Fibre couplers ship with both ports closed against dust, so 400,000 of these are needed a year; each goes in by hand either way up, stays in, comes out at 3 to 10 N and may stand out 14.5 mm. With depths from the coupler's end face, the round-sided mouth is 12.6 × 7.8 mm and 3.5 deep, with a notch 3.2 high through each side of the 13 mm body, which on one port is covered from 2.95 deep by a clip 12.64 wide inside. Behind the mouth runs a guide 9.62 × 5.02, and on the centre plane stand two sprung hooks, 2.5 high, that start 0.65 deep, have backs 10.8 apart, close to 8.6 at depths of 1.3 to 2.0, then open at 45°, and push back at about 4 N per mm each.

The port's hooks can do the holding. A swell on each side of the nose, 9.08 mm across, spreads them by 0.24 mm each, about 1 N, and they drop into a waist behind it. With the 45 degree flanks and friction I expect a pull of 3 N, plus about 1 N from beads that the guide bends in by 0.18 mm. A pull test must confirm it.

A boss 12.5 × 7.7 mm fills the mouth's first 2 mm. Ears 3.0 mm high run on to its floor and close the notches; their last 0.8 mm narrows to 12.5 across to pass under the clip.

I mould it in PP, which is flexible enough to strip off the nose's core. Slits and a relief run on through the boss and 1 mm into the shoulder, which frees the side walls so the swells can give. The mould must draw the core of the hollow and slits first, to leave the walls room to bend in by 0.24 mm; a one-piece core would trap them. The hollow also cores out the thick shoulder. A crossbar 10.2 mm wide, beyond a slimmer neck, gives fingers a hold and ends 12.05 mm out.

The part in FreeCAD (millimetres):

```python
"""Dust plug. The shoulder seats at y = 0; the nose points to -Y."""

import math

import FreeCAD as App
import Part
from FreeCAD import Vector

LENGTH, WIDTH, HEIGHT = 20.4, 13, 9.4
DRAFT, FINE_DRAFT, EDGE_R = 1, 0.5, 0.2
NOTCH_HEIGHT = 3.2
MOUTH_DEPTH = 3.5
HOOK_D, HOOK_Y = 8.6, 8.2  # between the hooks; from the coupler's middle to where their holding faces begin
HOOK_LAND = 0.7
OVERALL = 44.5
SHOULDER_WIDTH, SHOULDER_HEIGHT, SHOULDER_LENGTH = 12.7, 7.7, 2.5
NECK_WIDTH, NECK_HEIGHT, FLARE_SIDE, FLARE_TOP = 7.9, 1.8, 5.2, 6.2
BAR_WIDTH, BAR_HEIGHT, BAR_LENGTH, BAR_R = 10.2, 3.8, 1.35, 0.4
CREST_R, BLEND_R = 0.3, 0.3
BOSS_D, BOSS_LENGTH = 12.5, 2
POCKET_D, POCKET_DEPTH = 11.5, 1.5
EAR_SPAN, EAR_LENGTH, EAR_PLAY = 12.9, 2.7, 0.1  # the pockets' walls run on as ears that shut the notches behind the boss
NOSE_D, NOSE_HEIGHT, NOSE_REACH = 9.4, 4.8, 7.4
HOLLOW_WIDTH, HOLLOW_HEIGHT = 6.4, 3.2
HOLLOW_END = 2.4  # cores out the shoulder
SLIT, BEVEL_LENGTH, BEVEL_DEPTH = 0.7, 1.3, 0.3
BEAD, BEAD_LENGTH = 0.3, 0.9  # on each leaf, which the guide passage bends in by 0.18 so that it grips
RELIEF, WALL_ROOT = 0.6, 1  # frees the nose's side walls inside the boss, so that their swells strip off the core
CHANNEL_HEIGHT, CHANNEL_TIP_D, SWELL_D = 3.1, 7.9, 9.08
WAIST_PLAY = 0.1  # lengthwise, at the seated hooks' outer end
END = LENGTH / 2
CATCH = END - HOOK_Y
GRIP = (OVERALL - LENGTH) / 2


def arc_middle(start, end):
    """The middle of the arc that leaves start along -y and runs to end."""
    dx, dy = end[0] - start[0], end[1] - start[1]
    half = math.atan2(dx, -dy)
    r = -dy / math.sin(2 * half)
    return start[0] + r * (1 - math.cos(half)), start[1] - r * math.sin(half)


def centred_box(width, length, height, y=0):
    """A box centred on (0, y, 0)."""
    return Part.makeBox(width, length, height, Vector(-width / 2, y - length / 2, -height / 2))


def barrel(d, height, start, length, grow=0):
    """The MPO outline, a circle with two flats, extruded from y = start towards -Y."""
    r, z = d / 2 + grow, height / 2 + grow
    x = math.sqrt(r**2 - z**2)
    outline = [
        Part.LineSegment(Vector(-x, start, -z), Vector(x, start, -z)),
        Part.Arc(Vector(x, start, -z), Vector(r, start, 0), Vector(x, start, z)),
        Part.LineSegment(Vector(x, start, z), Vector(-x, start, z)),
        Part.Arc(Vector(-x, start, z), Vector(-r, start, 0), Vector(-x, start, -z)),
    ]
    return Part.Face(Part.Wire([curve.toShape() for curve in outline])).extrude(Vector(0, -length, 0))


def channels():
    """The dust plug's room for the latch arms: a swell that spreads the hooks, a waist that they drop into, a pocket; and the relief."""
    bottom, rise, waist_end = POCKET_DEPTH - BOSS_LENGTH, (SWELL_D - HOOK_D) / 2, HOOK_LAND + WAIST_PLAY - CATCH
    crest, tip = (SWELL_D / 2, -CATCH - rise), (CHANNEL_TIP_D / 2, -NOSE_REACH)
    swell = Part.Arc(*[Vector(x, y, 0) for x, y in (crest, arc_middle(crest, tip), tip)])
    corners = [
        tip,
        (POCKET_D / 2, -NOSE_REACH),
        (POCKET_D / 2, bottom),
        (SWELL_D / 2, bottom),
        (SWELL_D / 2, waist_end + rise),
        (HOOK_D / 2, waist_end),
        (HOOK_D / 2, -CATCH),
        crest,
    ]
    outline = Part.Wire([swell.toShape(), Part.makePolygon([Vector(x, y, 0) for x, y in corners])])
    room = (
        Part.Face(outline)
        .revolve(Vector(0, 0, 0), Vector(0, 1, 0), 360)
        .rotated(Vector(0, 0, 0), Vector(0, 1, 0), 90)  # keeps the seam out of the channels
        .common(centred_box(WIDTH, LENGTH, CHANNEL_HEIGHT))
    )
    relief = (
        barrel(NOSE_D, NOSE_HEIGHT, WALL_ROOT, BOSS_LENGTH + WALL_ROOT, RELIEF)
        .cut(barrel(NOSE_D, NOSE_HEIGHT, WALL_ROOT, BOSS_LENGTH + WALL_ROOT))
        .cut(centred_box(HOLLOW_WIDTH - SLIT, LENGTH, HEIGHT))
    )
    return room.fuse(relief)


def core(x, width, height, end):
    """A drafted core around x that narrows from the nose's tip to y = end."""
    inset = (end + NOSE_REACH) * math.tan(math.radians(FINE_DRAFT))
    w, h = width / 2, height / 2
    return Part.makeWedge(
        x - w, -NOSE_REACH, -h, -h + inset, x - w + inset,
        x + w, end, h, h - inset, x + w - inset,
    )


def hollow():
    """The room inside the dust plug's nose, and the slits that part its leaves from its side walls."""
    room = core(0, HOLLOW_WIDTH, HOLLOW_HEIGHT, HOLLOW_END)
    for side in (-1, 1):
        room = room.fuse(core(side * (HOLLOW_WIDTH - SLIT) / 2, SLIT, NOSE_HEIGHT + 2 * RELIEF, WALL_ROOT))
    return room


def on_leaves(*corners):
    """A prism across each of the dust plug's leaves; its corners are measured from the leaf's outer tip."""
    width = HOLLOW_WIDTH - SLIT
    points = [Vector(-width / 2, y - NOSE_REACH, z + NOSE_HEIGHT / 2) for y, z in corners]
    prism = Part.Face(Part.makePolygon(points + points[:1])).extrude(Vector(width, 0, 0))
    return prism.fuse(prism.mirror(Vector(0, 0, 0), Vector(0, 0, 1)))


def flared(shoulder, neck, flare, start, inset=0):
    """An outline of the dust plug's grip, along y: the shoulder, a hollow arc, the neck. Its sides can be inset."""
    waist, middle = SHOULDER_LENGTH + flare, GRIP - BAR_LENGTH / 2
    run = (shoulder - neck) / 2
    r = (run**2 + flare**2) / (2 * run)
    arc_x, crest_x = neck / 2 + r, shoulder / 2 - CREST_R  # the centres of the hollow arc and of the crest
    turn = math.acos((arc_x - crest_x) / (r + CREST_R))
    crest_y = waist - (r + CREST_R) * math.sin(turn)

    crest_r, arc_r = CREST_R - inset, r + inset
    crest = [
        Vector(crest_x + crest_r * math.cos(a), crest_y + crest_r * math.sin(a), 0) for a in (0, turn / 2, turn)
    ]
    arc = [Vector(arc_x - arc_r * math.cos(a), waist - arc_r * math.sin(a), 0) for a in (turn, turn / 2, 0)]
    foot, top = Vector(shoulder / 2 - inset, start, 0), Vector(neck / 2 - inset, middle, 0)

    right = [[foot, crest[0]], crest, arc, [arc[2], top]]
    left = [[Vector(-p.x, p.y, 0) for p in reversed(points)] for points in reversed(right)]
    outline = right + [[top, left[0][0]]] + left + [[left[-1][-1], foot]]
    curves = [Part.Arc(*points) if len(points) == 3 else Part.LineSegment(*points) for points in outline]
    return Part.Wire([curve.toShape() for curve in curves])


sections = []
for z in (-SHOULDER_HEIGHT / 2, 0, SHOULDER_HEIGHT / 2):
    inset = abs(z) * math.tan(math.radians(DRAFT))
    section = flared(SHOULDER_WIDTH, NECK_WIDTH, FLARE_SIDE, -BOSS_LENGTH, inset)
    sections.append(section.translated(Vector(0, 0, z)))
side_view = (
    Part.Face(flared(SHOULDER_HEIGHT, NECK_HEIGHT, FLARE_TOP, 0))
    .rotated(Vector(0, 0, 0), Vector(0, 1, 0), 90)
    .translated(Vector(-WIDTH / 2, 0, 0))
)
plug = Part.makeLoft(sections, True, True).common(side_view.extrude(Vector(WIDTH, 0, 0)))
long_edges = [
    e
    for e in plug.Edges
    if abs(e.CenterOfMass.x) > NECK_WIDTH / 3 and min(abs(v.Z) for v in e.Vertexes) > NECK_HEIGHT / 3
]
plug = plug.makeFillet(EDGE_R, long_edges)

bar = centred_box(BAR_WIDTH, BAR_LENGTH, BAR_HEIGHT, GRIP - BAR_LENGTH / 2)
bar = bar.makeFillet(BAR_R, bar.Edges)
bar_y = GRIP - BAR_LENGTH
neck_end = App.BoundBox(
    -NECK_WIDTH / 2 - 0.2, bar_y - 0.05, -NECK_HEIGHT / 2 - 0.2,
    NECK_WIDTH / 2 + 0.2, bar_y + 0.05, NECK_HEIGHT / 2 + 0.2,
)
plug = plug.fuse(bar)
plug = plug.makeFillet(BLEND_R, [e for e in plug.Edges if neck_end.isInside(e.BoundBox)])

plug = plug.fuse(barrel(BOSS_D, SHOULDER_HEIGHT, 0, BOSS_LENGTH))
for width, length in ((EAR_SPAN, EAR_LENGTH), (BOSS_D, MOUTH_DEPTH)):  # ears, whose tips step in to pass under the clip
    plug = plug.fuse(centred_box(width, length, NOTCH_HEIGHT - 2 * EAR_PLAY, -length / 2))
plug = plug.fuse(barrel(NOSE_D, NOSE_HEIGHT, 0, NOSE_REACH))

toe, crest = (0, -BEVEL_DEPTH), (BEVEL_LENGTH, BEAD)
plug = plug.cut(on_leaves((0, 0), toe, crest))  # lead-in
plug = plug.fuse(on_leaves(toe, (BEVEL_LENGTH + BEAD_LENGTH, 0), crest))  # bead
plug = plug.cut(channels()).cut(hollow())

result = plug.removeSplitter()
Part.show(result)
```
